- Turns a servo motor's rotor and is its output; 4,000 a year.
- Datum: mounting face, positive toward the output.
- Output end: 19 j6, tip at +40; key 6 x 6 x 25, sunk 3.5; M6 centre thread.
- Optional seal: 20 mm lip, between +2.7 and -4.3.
- Front bearing: 20 bore, 14 wide, front face at -9.6, held both ways; 20 x 1.2 circlip in front.
- Rotor cores and flywheel: 25 H7 bore, shrunk on, from -27.5 to -108.7.
- Rear bearing: 15 bore, 11 wide, from -110.1 to -121.1, pushed forward by a spring.
- Encoder: 8 mm hollow shaft, 12.4 long, against a shoulder at -128.6, clamped by an M8 x 1 nut 6.8 high. It reads run-out as error.
- Cover's floor at -149.5.
- Loads: 19.8 N m peak, 450 N inward, 3500 rpm.

Everything on this shaft must share one axis, the encoder above all. It is therefore turned from C45 bar, the keyway is milled, the seal's track is induction-hardened, and then all seats are ground between the same two centres.

A single 28 mm collar does two jobs: the front bearing sits against one side and the cores against the other. The inward push goes the other way, through the circlip. Its groove is 0.5 mm deep, and 450 N on 30.6 mm² is 15 MPa.

Diameters fall toward the rear, 25, 20, 15, 12 and 8 mm, so cores, bearing and encoder all slide on from that end. The core seat is 25.04 mm, which is 0.014 to 0.048 mm tight in an H7 bore.

The weakest place in torsion is the keyway: 16 x 19,800 / (π x 15.5³) = 27 MPa, low for this steel. The cutter's run-out ends before the 20 mm journal, so it doesn't cut the seal's track.

That track is induction-hardened to 45 HRC or more from +2 to -5, at least 0.5 mm deep after grinding. At 3500 rpm the lip rubs at 3.7 m/s, which calls for at least 45 HRC, about 420 HB, and plain C45 bar has only about 200 HB: the lip would wear a groove and leak. C45 can reach about 55 HRC this way. The hard band ends 4.3 mm short of the keyway and 3.3 mm short of the circlip's groove, so their corners stay tough, and the grinding that follows takes out the distortion.

The model, in CadQuery:

```python
"""Shaft. The output key lies toward +x."""

import math
import cadquery as cq

FLANGE_T = 10.2
HOUSING_L = 113.1
HOUSING_END = -FLANGE_T - HOUSING_L
LEAD_IN = 0.5
FRONT_BORE = 20
FRONT_W = 14
REAR_BORE = 15
REAR_W = 11
FRONT_BEARING_FACE = -9.6
FRONT_BEARING_BACK = FRONT_BEARING_FACE - FRONT_W
SHIM_T = 0.5
WAVE_H = 1.7
REAR_BEARING_BACK = HOUSING_END + SHIM_T + WAVE_H
REAR_BEARING_FACE = REAR_BEARING_BACK + REAR_W
SHAFT_CLIP_GROOVE = 19
SHAFT_CLIP_SLOT = 1.3
SHEETS = 152
SHEET_T = 0.5
STACK_L = SHEETS * SHEET_T
STACK_FRONT = -27.6
ROWS = 3
ROW_L = 25.4
ROTOR_FRONT = STACK_FRONT + (ROWS * ROW_L - STACK_L) / 2
ROTOR_BACK = ROTOR_FRONT - ROWS * ROW_L
CORE_BORE = 25
DISC_WEB = 5
SHAFT_D, SHAFT_TIP, SHAFT_SHOULDER = 19, 40, 2.5
KEY_W, KEY_L, KEY_SUNK, KEY_RUNOUT_R = 6, 25, 3.5, 12.5
CENTRE_D, CENTRE_THREAD, CENTRE_DRILLED = 9.6, 16, 21
BEARING_FIT, CORE_FIT, KEY_FIT = 0.01, 0.04, 0.03  # interference: k5, s6 and P9
COLLAR_D, REAR_SHOULDER_D, NECK_D, STUB_D = 28, 20, 12, 8
STUB_SHOULDER, SHAFT_END = -128.6, -148.6
STUB_RELIEF = -137.5
STUB_RELIEF_W = 2
STUB_RELIEF_D = 6.6
REAR_CENTRE_D = 3
TAP_DRILL = {2: 1.6, 2.5: 2.05, 3: 2.5, 4: 3.3, 6: 5}
DRILL_POINT = 140


def lean(height, angle):
    return abs(height) * math.tan(math.radians(angle))


def ring(corners):
    """The solid that an outline of (radius, z) sweeps about z."""
    return cq.Workplane("XZ").polyline(corners).close().revolve(360, (0, 0, 0), (0, 1, 0))


def tapped(d, thread, depth):
    """A blind tapped hole from z = 0 down."""
    core = TAP_DRILL[d] / 2
    return ring([(0, 0), (d / 2, 0), (d / 2, -thread), (core, -thread), (core, -depth), (0, -depth - lean(core, 90 - DRILL_POINT / 2))])


def shaft_front():
    """Radius and z from the tip to the collar."""
    end, journal = SHAFT_D / 2, (FRONT_BORE + BEARING_FIT) / 2
    return [(end - LEAD_IN, SHAFT_TIP), (end, SHAFT_TIP - LEAD_IN), (end, SHAFT_SHOULDER), (journal, SHAFT_SHOULDER - LEAD_IN),
            (journal, FRONT_BEARING_BACK), (COLLAR_D / 2 - 0.3, FRONT_BEARING_BACK), (COLLAR_D / 2, FRONT_BEARING_BACK - 0.3)]


def shaft_rear():
    """Radius and z from the rear end to the collar."""
    stub, journal, seat, seat_end = STUB_D / 2, (REAR_BORE + BEARING_FIT) / 2, (CORE_BORE + CORE_FIT) / 2, ROTOR_BACK - DISC_WEB
    return [(stub - 0.7, SHAFT_END), (stub, SHAFT_END + 0.7), (stub, STUB_SHOULDER), (NECK_D / 2, STUB_SHOULDER), (NECK_D / 2, REAR_BEARING_BACK - 1.5),
            (journal - 0.3, REAR_BEARING_BACK - 1.5), (journal, REAR_BEARING_BACK - 0.5), (journal, REAR_BEARING_FACE), (REAR_SHOULDER_D / 2, REAR_BEARING_FACE),
            (REAR_SHOULDER_D / 2, seat_end - 0.6), (seat - 0.3, seat_end - 0.6), (seat, seat_end), (seat, ROTOR_FRONT), (COLLAR_D / 2, ROTOR_FRONT)]


# the seal's track, from z = 2 to -5, is induction-hardened to 45 HRC or more before the seats are ground
shaft = ring([(0, SHAFT_TIP), *shaft_front(), *shaft_rear()[::-1], (0, SHAFT_END)])
for z, width, d in ((FRONT_BEARING_FACE, SHAFT_CLIP_SLOT, SHAFT_CLIP_GROOVE), (STUB_RELIEF - STUB_RELIEF_W, STUB_RELIEF_W, STUB_RELIEF_D)):
    shaft = shaft.cut(ring([(d / 2, z), (COLLAR_D, z), (COLLAR_D, z + width), (d / 2, z + width)]))

shaft = (
    shaft
    .cut(tapped(6, CENTRE_THREAD, CENTRE_DRILLED).translate((0, 0, SHAFT_TIP)))
    .cut(ring([(0, SHAFT_TIP), (CENTRE_D / 2, SHAFT_TIP), (0, SHAFT_TIP - lean(CENTRE_D / 2, 60))]))
    .cut(ring([(0, SHAFT_END), (REAR_CENTRE_D / 2, SHAFT_END), (0, SHAFT_END + lean(REAR_CENTRE_D / 2, 60))]))
)

# output keyway, which runs out in the cutter's radius
keyway = (
    cq.Workplane("XZ")
    .center(SHAFT_D / 2 - KEY_SUNK + KEY_RUNOUT_R, SHAFT_TIP)
    .slot2D(2 * KEY_L + 2 * KEY_RUNOUT_R, 2 * KEY_RUNOUT_R, 90)
    .extrude((KEY_W - KEY_FIT) / 2, both=True)
)

result = shaft.cut(keyway)
```
